Under a turret's bearing bridge hangs the micro servo that turns the pan shaft. This part holds it there. Datum: pan axis and the bridge's underside; depths go down from it.
- The bridge is 6 thick, with 3.4 holes at x = ±27 for M3 x 10 screws from above.
- Servo tabs rest at depth 23, output on the pan axis. The case is 22.8 x 12.2, its centre at x = 5.3. The tabs span 32, with holes 28 apart.
- The servo's lead is fixed to it and leaves one end 14.5 below the tabs.
- A flange of 33 diameter turns between depths 2.6 and 7.1.
- The floor lies at depth 42.9, and a circuit board starts at y = -11.
- Load: 0.47 N m about the pan axis, when a hand turns the head against the servo; the shaft's bearings take the rest.
- It must allow the servo to be centred under the shaft. 100 a year.

The load is small: 0.47 N m across screws 54 apart is 9 N at each. PLA, filament printed upright, is stiff enough, and it makes the servo's seat and both pillar tops clean top faces.

The shape is a U. Two pillars, 9 x 16, reach up to the bridge, and their inner faces at x = ±22.5 leave 6 mm beside the turning flange. The floor between them is 8 thick, enough for the servo's 2 mm screws, and ends well above the lead's exit.

A servo with its lead attached can't be threaded through a closed hole without extra room, so the slot is open at the back and the servo slides in sideways. A 2.7 wall closes the front.

M3 brass inserts in the pillars take the bridge screws. The 3.4 holes above them let the cradle shift until the spline is centred, before the screws are tightened.

CAD program (build123d, mm):

```python
"""Pan cradle. The pan axis is z, pointing up, and the bridge's underside is at z = 46.5: a depth d lies at z = 46.5 - d."""

from build123d import *

HIGH = (Align.CENTER, Align.CENTER, Align.MAX)
SLIDE = 0.2  # play a side where prints slide or nest
LEAD = 0.4  # lead-in chamfers
INSERT_BORE = 3.92
INSERT_HOLE = 7
PILOT_2 = 1.6
SERVO_L = 22.8
SERVO_W = 12.2
SERVO_OFFSET = 5.3
TAB_PITCH = 28
TAB_HOLE_D = 2.3
TAB_SCREWS = [(SERVO_OFFSET + s * (TAB_PITCH + TAB_HOLE_D - 2) / 2, 0) for s in (-1, 1)]  # at the outer side of the holes
BRIDGE_Z = 46.5
PAN_SERVO_Z, CRADLE_T, CRADLE_Y0, CRADLE_Y1, PILLAR_X, PILLAR_L = 23.5, 8, -9, 7, 27, 9
PILLARS = [(-PILLAR_X, 0), (PILLAR_X, 0)]


def span(x0, x1, y0, y1, z0, z1, mode=Mode.ADD):
    """A block between two corners."""
    with Locations((min(x0, x1), min(y0, y1), min(z0, z1))):
        Box(abs(x1 - x0), abs(y1 - y0), abs(z1 - z0), align=Align.MIN, mode=mode)


end, near, far = PILLAR_X + PILLAR_L / 2, SERVO_OFFSET - SERVO_L / 2 - SLIDE, SERVO_OFFSET + SERVO_L / 2 + SLIDE
with BuildPart() as cradle:
    span(-end, end, CRADLE_Y0, CRADLE_Y1, PAN_SERVO_Z - CRADLE_T, BRIDGE_Z)
    span(-end + PILLAR_L, end - PILLAR_L, CRADLE_Y0, CRADLE_Y1, PAN_SERVO_Z, BRIDGE_Z, Mode.SUBTRACT)
    fillet(cradle.edges().filter_by(Axis.Y).group_by(Axis.Z)[1], 1)
    span(near, far, -SERVO_W / 2 - SLIDE, CRADLE_Y1, 0, PAN_SERVO_Z, Mode.SUBTRACT)
    chamfer([e for e in cradle.edges().filter_by(Axis.Z).group_by(Axis.Y)[-1] if abs(e.center().X - SERVO_OFFSET) < SERVO_L / 2 + 1], LEAD)
    with Locations(*[(x, y, BRIDGE_Z) for x, y in PILLARS]):
        Cylinder(INSERT_BORE / 2, INSERT_HOLE, align=HIGH, mode=Mode.SUBTRACT)
    with Locations(*[(x, y, PAN_SERVO_Z) for x, y in TAB_SCREWS]):
        Cylinder(PILOT_2 / 2, CRADLE_T, align=HIGH, mode=Mode.SUBTRACT)

result = cradle.part
```
